Seal the joint between a small air cylinder and its cover at 6.5 bar. Seen from above, from the cylinder's centre, y to the rear:

- The cover is 21.6 x 24, with ears that make it 25.8 long over a width of 15.8. A notch 7.4 wide and 3 deep is cut in the middle of its front edge.
- An oval pilot under the cover, 22.9 x 15.9, passes through the joint into the cylinder's bore. The bore is 23 x 16, its mouth chamfered to 23.4 x 16.4.
- Four M2.5 screws at x ±5.9, y ±9.7, tightened to 1,400 N each, close the joint to 0.3 mm.
- Air from a 1.4 drilling at (-9, -8.1) must pass up into a 1.6 wide groove in the cover that starts at (-9.2, -7.5).
- A like drilling at (9, -8.1) must stay shut.

Compressed air only. It should stay with the cover while that is fitted. 1,500 a year.

NBR suits compressed air. Here it binds a soft aramid fibre sheet, since plain rubber would flow under the screws' load. A sheet 0.4 thick, closed to 0.3, is squeezed by a quarter. Of its 184 mm², 16 lie over the bore's chamfer, and the screws' 5,600 N press the other 168 with about 33 N/mm². Common aramid sheet yields only about a tenth at that and would stop near 0.36, so the grade has to be one that yields a quarter, and the closed gap has to be measured.

The outline follows the cover, notch included, but ends 0.3 short of its front and rear edges. The inner oval is the pilot's own size, so the gasket sits snugly on it and goes in with the cover.

On the left, a slot 1.6 wide and 2.2 long joins the drilling to the start of the groove. On the right the sheet is left whole and shuts the other drilling.

The screw holes are 2.6. They leave webs of about 0.7 to the oval and to the outer edge, and the air slot leaves as little to the oval. Such webs are too narrow for a steel-rule die, so the outline is cut from sheet under numerical control.

No metal stop sets the gap, so creep under the screws has to be tested. The chamfer of the bore leaves under 0.5 of the web clamped between each screw hole and the air, so the joint has to be tested for leaks at 6.5 bar as well.

The model, in CadQuery:

```python
"""Cover gasket."""

import math

import cadquery as cq

WIDTH = 24
FRONT = -WIDTH / 2
SEAT_WIDTH = 21.8
COVER_PLAY = 0.1
EAR_LENGTH, EAR_WIDTH, EAR_BLEND = 26, 16, 2.5  # the seat widens round the bore's ends
BORE_LENGTH = 23
BORE_WIDTH = 16
AIR_X = 9
AIR_Y = -8.1
AIR_HOLES = [(-AIR_X, AIR_Y), (AIR_X, AIR_Y)]
COVER_SCREW_X = 5.9
COVER_SCREW_Y = 9.7
COVER_SCREWS = [(i * COVER_SCREW_X, j * COVER_SCREW_Y) for i, j in ((-1, -1), (1, -1), (1, 1), (-1, 1))]
LEAD_WIDTH, LEAD_DEPTH, LEAD_R = 7.4, 3, 1.6  # notch for the sensor leads
GASKET_T = 0.4
GASKET_HOLE = 2.6
GASKET_SETBACK = 0.3
PILOT_PLAY = 0.05
FEED_WIDTH = 1.6
FEED_START = (-9.2, -7.5)
FEED_INLET = tuple((a + b) / 2 for a, b in zip(AIR_HOLES[0], FEED_START))
FEED_LENGTH = math.dist(AIR_HOLES[0], FEED_START) + FEED_WIDTH
FEED_ANGLE = math.degrees(math.atan2(FEED_START[1] - AIR_Y, FEED_START[0] + AIR_X))


def seat(inset, width):
    """The cover's seat seen from above: a slot across the cylinder's body, with an ear at each end of the bore."""
    ears = cq.Workplane("XY").slot2D(EAR_LENGTH - 2 * inset, EAR_WIDTH - 2 * inset).extrude(GASKET_T)
    return (
        cq.Workplane("XY")
        .rect(SEAT_WIDTH - 2 * inset, width)
        .extrude(GASKET_T)
        .union(ears)
        .edges("|Z")
        .filter(lambda e: 1 < abs(e.Center().y) < EAR_WIDTH / 2)
        .fillet(EAR_BLEND + inset)
    )


lead_notch = (
    cq.Workplane("XY")
    .center(0, FRONT)
    .rect(LEAD_WIDTH, 2 * LEAD_DEPTH)
    .extrude(GASKET_T)
    .edges("|Z")
    .fillet(LEAD_R)
)

# It shuts the mouth of the right drilling, and has a slot over the left one.
openings = (
    cq.Workplane("XY")
    .slot2D(BORE_LENGTH - 2 * PILOT_PLAY, BORE_WIDTH - 2 * PILOT_PLAY)
    .pushPoints(COVER_SCREWS)
    .circle(GASKET_HOLE / 2)
    .pushPoints([FEED_INLET])
    .slot2D(FEED_LENGTH, FEED_WIDTH, FEED_ANGLE)
    .extrude(GASKET_T)
)

gasket = seat(COVER_PLAY, WIDTH - 2 * GASKET_SETBACK).cut(lead_notch).cut(openings)

result = gasket
```
